The hub carries the soft tyre of a robot's drive wheel and takes its torque from the axle.

Measure along the axle, outward from the gearbox's motor face. The axle is 6 mm round up to a shoulder at 21 mm, then a hexagon of 5 mm across flats up to 28, with an M3 thread in its end. The bearing's boss on the gearbox, about 13 mm across, reaches out to 20.8 mm, so the wheel has to pass over it. The finished wheel is 66 mm in diameter and 16 wide, with its middle at 25.5 mm. The tyre is TPU, about 3.5 mm thick, and mustn't creep round or off.

Load: 13.7 N on the wheel, and 0.71 N m when the motor stalls on a door sill. Indoors, with damp floors. 200,000 hubs a year.

A dish shape answers the bearing boss: the hub is open toward the gearbox, and its 2 mm web lies at 28 to 30 mm, beyond the end of the axle. From the web a 10 mm boss reaches back over the hexagon to 21.05 mm and stays clear of the bearing. A 3.2 mm hole in the web lets an M3 screw clamp the hub on the axle.

At stall the hexagon presses on nearly 7 mm of length with about 25 MPa at the corners, which ABS bears for short stalls. ABS also bonds to TPU, so the tyre can be moulded straight onto the hub. A ring 2 mm wide and 0.7 high round the middle of the rim keeps it from sliding off sideways.

The rim is about 1.8 mm thick at a radius of 29.5 mm. Six ribs of about 1.1 mm join it to the boss, carry the torque and hold the rim round while the tyre is moulded over it. The inner faces have draft for injection moulding.

CAD program (build123d, mm):

```python
"""Wheel hub."""

import math
from build123d import *

ADD, CUT, KEEP = Mode.ADD, Mode.SUBTRACT, Mode.INTERSECT
DRAFT, RIB_DRAFT = 1.0, 0.5
WALL = 2.0
WHEEL_W = 16
TRACK = 249
ARM_Y = 99
AXLE_HEX = 5
AXLE_SHOULDER = 21
AXLE_END = 28
RIM_R = 29.5
WHEEL_MID = TRACK / 2 - ARM_Y


def lean(height, draft=DRAFT):
    """How far a drafted wall moves over that height."""
    return height * math.tan(math.radians(draft))


def outline(points, r=0):
    """A polygon with corners of radius r; a third number gives a corner its own radius."""
    corners = [p[:2] for p in points]
    area = sum(a[0] * b[1] - b[0] * a[1] for a, b in zip(corners, corners[1:] + corners[:1]))
    with BuildSketch() as sketch:
        Polygon(*(corners if area > 0 else corners[::-1]), align=None)
        for point in points:
            if radius := point[2] if len(point) > 2 else r:
                fillet(sketch.vertices().sort_by_distance((*point[:2], 0))[0], radius)
    return sketch.sketch


def box(x0, x1, y0, y1, r=0):
    return outline([(x0, y0), (x1, y0), (x1, y1), (x0, y1)], r)


def discs(points, d):
    with BuildSketch() as sketch:
        with Locations(*points):
            Circle(d / 2)
    return sketch.sketch


def disc(d, at=(0, 0)):
    return discs([at], d)


def hexagon(across_flats, angle=0):
    with BuildSketch() as sketch:
        RegularPolygon(across_flats / 2, 6, major_radius=False, rotation=angle)
    return sketch.sketch


def merged(*shapes, less=(), within=None, r=0):
    """Sketches joined, cut and clipped; r rounds every corner that is left."""
    with BuildSketch() as sketch:
        for shape in shapes:
            add(shape)
        for shape in less:
            add(shape, mode=CUT)
        if within:
            add(within, mode=KEEP)
        if r:
            fillet(corners_of(sketch), r)
    return sketch.sketch


def corners_of(shape):
    """The vertices at which an outline has a kink."""
    def ways(vertex):
        at = Vector(vertex)
        return [e % end for e in shape.edges() for end in (0, 1) if (e @ end - at).length < 1e-5]
    return [v for v in shape.vertices() if len(w := ways(v)) == 2 and abs(w[0].dot(w[1])) < 0.9995]


def grown(shape, by):
    with BuildSketch() as sketch:
        add(shape)
        offset(amount=by, kind=Kind.INTERSECTION)
    return sketch.sketch


def turned(shape, angle, at=(0, 0)):
    return Pos(*at) * Rot(0, 0, angle) * shape


def around(shape, count):
    return merged(*(turned(shape, k * 360 / count) for k in range(count)))


def drawn(shape, z0, z1, draft=0, on=Plane.XY):
    """The solid that a sketch sweeps from z0 to z1, narrowing by the draft on its way."""
    with BuildPart() as tool:
        extrude([f if f.normal_at().Z > 0 else -f for f in shape.faces()], abs(z1 - z0), taper=draft)
    return on.location * Pos(0, 0, z0) * (tool.part if z1 > z0 else tool.part.mirror(Plane.XY))


def prism(shape, z0, z1, draft=0, mode=ADD, on=Plane.XY):
    add(drawn(shape, z0, z1, draft, on), mode=mode)


def post(shape, root, tip, draft=RIB_DRAFT, mode=ADD):
    """A boss, rib or core pin that has the sketch's size at its tip and thickens toward its root."""
    prism(grown(shape, lean(abs(tip - root), draft)), root, tip, draft, mode)


def holes(points, d, z0, z1, on=Plane.XY):
    prism(discs(points, d), z0, z1, mode=CUT, on=on)


def spun(profile, a0=0, a1=360, at=(0, 0)):
    """The solid that a profile of (radius, z) sweeps about an upright axis."""
    section = Plane.XZ * outline(profile)
    with BuildPart() as tool:
        revolve(section, Axis.Z, a1 - a0)
    return turned(tool.part, a0, at)


def lathe(profile, a0=0, a1=360, at=(0, 0), mode=ADD):
    add(spun(profile, a0, a1, at), mode=mode)


def rim_profile():
    """The hub's outside, with a key ring that holds the tyre."""
    inner, outer = WHEEL_MID - WHEEL_W / 2, WHEEL_MID + WHEEL_W / 2
    key = [(RIM_R, WHEEL_MID - 1), (RIM_R + 0.7, WHEEL_MID - 1), (RIM_R + 0.7, WHEEL_MID + 1), (RIM_R, WHEEL_MID + 1)]
    return [(0, inner), (RIM_R - 0.15, inner), *key, (RIM_R - 0.15, outer), (0, outer)]


inner, outer, bore = WHEEL_MID - WHEEL_W / 2, WHEEL_MID + WHEEL_W / 2, 2 * (RIM_R - 1.8)
with BuildPart() as hub:
    lathe(rim_profile())
    prism(disc(bore), inner, AXLE_END, DRAFT, CUT)
    prism(disc(bore - 0.4), outer, AXLE_END + WALL, 10, CUT)
    post(disc(10), AXLE_END, AXLE_SHOULDER + 0.05)
    post(around(box(4, RIM_R - 1, -0.55, 0.55), 6), AXLE_END, AXLE_SHOULDER + 1)
    post(hexagon(AXLE_HEX + 0.04), AXLE_SHOULDER, AXLE_END, mode=CUT)
    prism(hexagon(AXLE_HEX + 0.9), AXLE_SHOULDER, AXLE_SHOULDER + 0.4, 45, CUT)
    holes([(0, 0)], 3.2, AXLE_END, outer)

result = hub.part
```
